- Clamps an end cover to the barrel of an air cylinder. A second M8 screw, from the machine or an add-on unit, then fastens into this one from outside.
- Datum: the seat in the cover, outward positive.
- Cover: 8.4 hole below the seat, 13.5 hole above it, outer face at +24.5. This screw must stay below that face, so that the cover is clamped.
- Barrel: aluminium, starts at -6.5, M8 thread 19 deep.
- The outer screw enters up to 16 from the cover's face.
- Both screws are tightened to 20 Nm, about 12.5 kN each.
- Indoor plant, some damp.
- Needed: 48,000 a year.

At 48,000 a year, a headed and rolled screw in 23MnB4 is the natural choice, brought to class 8.8 and zinc plated. The preload of 12.5 kN on the 36.6 mm² of an M8 thread is 342 MPa, against a yield of 640.

The head is a sleeve, 13 across and 24 long, ending 0.5 below the cover's face. It holds an M8 thread to 17 deep. The key must not spoil that thread, so the hexagon is 8.1 across flats, just wider than the thread, and takes the first 4.5. The core hole is 19.5 deep at 6.8, under three diameters, which a heading punch can still form.

Below the seat the screw is 23 long, which puts 16.5 into the barrel, two diameters for aluminium, and leaves 2.5 free at the bottom.

CAD program (CadQuery, mm):

```python
"""Cover screw."""

import math

import cadquery as cq

MOUNT_THREAD = 8
MOUNT_DEPTH = 17
EDGE = 0.3
COVER_L = 31
SCREW_SEAT = 6.5
HEAD_D, HEAD_L, SHANK_D = 13, COVER_L - SCREW_SEAT - 0.5, 7.2
KEY_AF, KEY_L, MOUNT_CORE, MOUNT_CORE_L = 8, 4.5, 6.8, 19.5
COVER_SCREW = (23, 21)


def stub(d, root, end, bevel=0.5):
    """Profile of the head or the threaded length, from its chamfered end to its root."""
    return [(d - 2 * bevel, end), (d, end - bevel if end > root else end + bevel), (d, root)]


SCREW_HEAD = [*stub(HEAD_D, 0, HEAD_L, EDGE), (MOUNT_THREAD, 0), (SHANK_D, -0.8)]


def to_axis(profile):
    """The points (r, z) of the closed profile between a profile and the axis."""
    return [(d / 2, z) for d, z in [(0, profile[0][1]), *profile, (0, profile[-1][1])]]


def female_screw(length, thread_l):
    """A screw with a hexagon socket and the mounting thread in its head."""
    start = thread_l - length
    profile = [*SCREW_HEAD, (SHANK_D, start), *stub(MOUNT_THREAD, start, -length)[::-1]]
    socket = (
        cq.Workplane("XY", origin=(0, 0, HEAD_L))
        .polygon(6, (KEY_AF + 0.1) / math.cos(math.pi / 6))
        .extrude(-KEY_L)
    )
    return (
        cq.Workplane("XZ")
        .polyline(to_axis(profile))
        .close()
        .revolve(360, (0, 0), (0, 1))
        .faces(">Z")
        .workplane()
        .cboreHole(MOUNT_CORE, MOUNT_THREAD, MOUNT_DEPTH, MOUNT_CORE_L)
        .cut(socket)
    )


result = female_screw(*COVER_SCREW)
```
